Users tighten a small vise with a sliding cross bar, and this note covers the bar alone. It runs in a 7.2 mm hole through a 13 mm round spindle head and must slide freely to either side.

Each end carries a push-on cap, 17 mm long, which also stops the bar at the head. The cap's bore is 13 mm deep, 6.75 mm wide at the mouth and 6.5 mm further in, and stretches. Inside it, a bead of 5.8 mm bore lies between 3 and 6 mm from the floor and needs something to drop into.

With the bar slid fully out, 100 N on the middle of the far cap must give at least 4.5 N m. Some users pull 120 N, and the bar may not bend. Cap ends should stay within 64 mm of the spindle's axis, so they don't swing out past the vise's sides. Oily hands, damp rooms. 4,000 a year.

Cold-drawn C45 rod of 7 mm runs in the hole with 0.2 mm of play and needs no turning on its length. Each end is only faced, chamfered by 0.6 mm so the cap starts easily, and grooved. Zinc plating keeps off rust.

The length sets the torque. At 74 mm, with one cap against the head, the middle of the other sits 50 mm from the axis, so 100 N gives 5 N m. Its end reaches 58.5 mm, inside the limit.

At 120 N the bar bends where it leaves the head, 43.5 mm from the hand: 120 x 43.5 / 33.7 = 155 MPa, well within C45. The grooves are 3 mm wide and 5.8 mm in diameter, starting 3 mm from each end to match the cap's bead. They lie under the caps, away from the highest bending.

The part in OpenSCAD (millimetres):

```openscad
// Handle bar.

$fn = 96;

bar_d = 7;
bar_l = 74;
bar_chamfer = 0.6;

// groove near each end of the bar for the cap's bead
ring_back = 3;
ring_w = 3;
ring_d = 5.8;

ring = bar_l / 2 - ring_back - ring_w / 2;

module bar_profile() {
    difference() {
        polygon([
            [0, -bar_l / 2],
            [bar_d / 2 - bar_chamfer, -bar_l / 2],
            [bar_d / 2, -bar_l / 2 + bar_chamfer],
            [bar_d / 2, bar_l / 2 - bar_chamfer],
            [bar_d / 2 - bar_chamfer, bar_l / 2],
            [0, bar_l / 2]
        ]);
        for (z = [-ring, ring])
            translate([ring_d / 2, z - ring_w / 2])
                square([bar_d, ring_w]);
    }
}

rotate_extrude()
    bar_profile();
```
